In the rear body of a drone, a data radio and a satellite receiver need a common base that can be lifted out through a hatch. Datum: the centreline and the front pair of fixing holes; lengths run aft.
- Two bearers with pilot holes for 2.9 mm screws, 49 mm left and right, at 0 and 144.
- Radio: 70 x 80 mm, 115 g, centred at 47. M3 threads in its underside at 30 mm left and right, at 12 and 82. It gives off up to 8 W.
- Receiver: 50 x 40 mm, 32 g, centred at 125, held by foam tape.
- Clear width inside the body: 130 mm.
- Landing shock of 3.4 g, so about 5 N in all.
- Up to 40 °C outside, with little air moving inside. 60 a year.

Five newtons would allow almost any sheet. Heat decides: the radio's 8 W have to go somewhere in still air, so I use aluminium, 2 mm of 6061, and let the whole plate spread them. It needs no bends; the laser cuts outline and holes in one go.

The plate is 112 x 158 mm, which passes the body's width and leaves 5.4 mm of metal beyond each fixing hole. Corners are R6. The fixing holes are 3.2 mm for the 2.9 mm screws, and the radio's are 3.4 mm for M3 from below.

Under the radio I cut a window of 44 x 54 mm. It saves 13 g and still leaves a rim 13 mm wide all round, some 3,200 mm², for the radio to sit on and give off its heat. The rear stays closed, because the receiver's tape needs a full face.

The part in build123d (millimetres):

```python
"""Radio shelf. y runs aft; the brief's datum, the front pair of fixing holes, lies at y = 163."""

from build123d import *

SHEET_T = 2
SHELF_HALF = 56
SHELF_Y = (156, 314)
SHELF_SCREWS = [(x, y) for x in (-49, 49) for y in (163, 307)]
RADIO_Y = 210
RADIO_HOLES = [(x, y) for x in (-30, 30) for y in (-35, 35)]
CUT = Mode.SUBTRACT


def holes(diameter, places):
    """Cuts round holes from the sketch being built."""
    with Locations(*places):
        Circle(diameter / 2, mode=CUT)


with BuildPart() as plate:
    with BuildSketch():
        with Locations((0, sum(SHELF_Y) / 2)):
            RectangleRounded(2 * SHELF_HALF, SHELF_Y[1] - SHELF_Y[0], 6)
        holes(3.2, SHELF_SCREWS)
        holes(3.4, [(x, RADIO_Y + y) for x, y in RADIO_HOLES])
        with Locations((0, RADIO_Y)):
            RectangleRounded(44, 54, 8, mode=CUT)
    extrude(amount=SHEET_T)

result = plate.part
```
